A breaker's trip unit learns its rated current from a resistor, and this part carries that resistor so that it can be changed from the front. Take the front of the circuit board, midway between two pin sockets 10.16 mm apart in height, as datum. The resistor's body is 2.4 mm in diameter and 6.4 mm long, upright, with its axis 7.5 mm ahead of the board; its leads bend back into the sockets.

The unit's face has an opening 20 wide x 35 mm high, with 2 mm corner radii, centred on the datum. That face is 2.5 mm thick and gently curved: its outside is 10.9 mm ahead of the board at the left edge of the opening and 8.7 mm at the right. A clear window lies 4 mm ahead of the face, and is taken off to change the part. The part must stay in by itself and close the opening. Flame-retardant material is required indoors; 4,000 a year.

The plug must fill the opening, grip it and hold a small resistor, so one moulding in flame-retardant PC-ABS does all three, with no clip or screw.

Its sides are drafted for the mould except for a band 2.5 mm deep, level with the face. That band is straight and 0.1 mm undersize on each side. Two small ribs cross it on each long side, which stand 0.25 mm above it and crush as the plug is pushed in. Plug and opening can each vary by about 0.1 mm in width, so a plain band 0.04 mm oversize on each side would fit anywhere from 0.12 mm loose to 0.28 mm tight. Over its ribs the plug is 0.3 mm wider than the opening, so they are always 0.1 to 0.5 mm tight, and even the widest band still enters the narrowest opening. A new plug brings fresh ribs.

The front follows the face's curve and stands 1 mm proud of it. That is too little to pull the plug out by, so an upright rib stands on the middle of its front, 20 mm long, 2 mm thick and 2 mm high, to be gripped with pliers; this leaves 1 mm to the window.

From behind, the plug is hollowed to 7.5 mm, which leaves 1.9 mm side walls and room for the leads. The hollow's floor has a half-round bed of 2.5 mm diameter, and the resistor is glued there, so its axis comes 7.5 mm from the board as asked.

The gate lies in a small pocket in the lower side, 0.4 mm below the surface. What remains of it cannot spoil the fit.

The part in FreeCAD (millimetres):

```python
"""Rating plug, in its place in the breaker: the brief's datum is at x = 107, y = 0, z = 328.5. The front looks toward -y, and z is up."""

import math
import FreeCAD as App
import Part
from FreeCAD import Vector

DRAFT = 0.5
COVE = 1.5
ROOT = 0.5
GAP = 0.1  # the plug is this much smaller than its opening, on each side
CRUSH = 0.25  # height of the ribs that grip the opening
GATE_SINK = 0.6  # keeps a gate's vestige under a face that fits
HEIGHT = 461
COVER_FRONT = -19.5
COVER_BOW = 1020
UNIT_FRONT = -15.5
UNIT_SPLIT = 0
RATING_PLUG = (97, 117, 311, 346)
RATING = (sum(RATING_PLUG[:2]) / 2, sum(RATING_PLUG[2:]) / 2)
RATING_Y = -7.5


def rect(y, u0, u1, v0, v1, r=0):
    """A rectangular wire across y, its corners rounded by r."""
    if not r:
        corners = [(u0, v0), (u1, v0), (u1, v1), (u0, v1), (u0, v0)]
        return Part.makePolygon([Vector(u, y, v) for u, v in corners])
    arcs = []
    for u, v, turn in ((u0 + r, v0 + r, 180), (u1 - r, v0 + r, 270), (u1 - r, v1 - r, 0), (u0 + r, v1 - r, 90)):
        angles = [math.radians(turn + a) for a in (0, 45, 90)]
        arcs.append([Vector(u + r * math.cos(a), y, v + r * math.sin(a)) for a in angles])
    edges = []
    for arc, following in zip(arcs, arcs[1:] + arcs[:1]):
        edges.append(Part.Arc(*arc).toShape())
        edges.append(Part.LineSegment(arc[2], following[0]).toShape())
    return Part.Wire(edges)


def pad(start, end, sizes, taper=0):
    """A rectangular block along y, narrowing from start to end by its taper."""
    if not taper:
        return Part.Face(rect(start, *sizes)).extrude(Vector(0, end - start, 0))
    u0, u1, v0, v1 = sizes[:4]
    r = sizes[4] if len(sizes) > 4 else 0
    inset = abs(end - start) * math.tan(math.radians(taper))
    far = rect(end, u0 + inset, u1 - inset, v0 + inset, v1 - inset, r - inset if r else 0)
    return Part.makeLoft([rect(start, *sizes), far], True, True)


def edges_at(shape, y):
    return [e for e in shape.Edges if abs(e.CenterOfMass.y - y) < 0.01]


def bowed(front):
    """What lies behind a face that curves about the same upright axis as the unit's face, at all heights."""
    radius = COVER_BOW + COVER_FRONT - front
    return Part.makeCylinder(radius, HEIGHT, Vector(0, front + radius, 0))


left, right, low, high = RATING_PLUG
seat = (left + GAP, right - GAP, low + GAP, high - GAP, 2 - GAP)

# two bars right through the plug, whose ends are the crush ribs; behind the band they slope in, to enter the opening
u0, u1, lead = seat[0] - CRUSH, seat[1] + CRUSH, CRUSH + 0.05
plan = [(u0, RATING_Y - 2.5), (u1, RATING_Y - 2.5), (u1, RATING_Y), (u1 - lead, RATING_Y + 0.5),
        (u0 + lead, RATING_Y + 0.5), (u0, RATING_Y), (u0, RATING_Y - 2.5)]
ribs = [Part.Face(Part.makePolygon([Vector(u, y, v - 0.2) for u, y in plan])).extrude(Vector(0, 0, 0.4))
        for v in (RATING[1] - 10, RATING[1] + 10)]
part = pad(RATING_Y, RATING_Y - 2.5, seat).multiFuse([
    pad(RATING_Y - 2.5, UNIT_FRONT, seat, taper=DRAFT),
    pad(RATING_Y, UNIT_SPLIT, seat, taper=DRAFT),
    *ribs,
]).removeSplitter()
part = part.common(bowed(UNIT_FRONT - 1))

grip = pad(RATING_Y - 2.5, UNIT_FRONT, (RATING[0] - 1, RATING[0] + 1, RATING[1] - 10, RATING[1] + 10), taper=DRAFT)
part = part.fuse(grip.common(bowed(UNIT_FRONT - 3)))  # the rib for pliers

middle = (UNIT_SPLIT + RATING_Y) / 2
pocket = pad(UNIT_SPLIT, RATING_Y, (left + 2, right - 2, low + 2, high - 2), taper=1)
# two opposite corners are rounded
coves = [e for e in edges_at(pocket, middle)
         if (e.CenterOfMass.x < RATING[0]) == (e.CenterOfMass.z < RATING[1])]
pocket = pocket.makeFillet(COVE, coves)
pocket = pocket.makeFillet(1, edges_at(pocket, RATING_Y))
part = part.cut(pocket)

gate = pad(UNIT_SPLIT, RATING_Y, (RATING[0] - 3, RATING[0] + 3, low - 2, low + GATE_SINK), taper=1)
gate = gate.makeFillet(ROOT, edges_at(gate, middle))
part = part.cut(gate)  # the gate's pocket

bed = Part.makeCylinder(2.5 / 2, 13, Vector(RATING[0], RATING_Y, RATING[1] - 6.5))
part = part.cut(bed)  # the resistor's bed

result = part.removeSplitter()
Part.show(result)
```
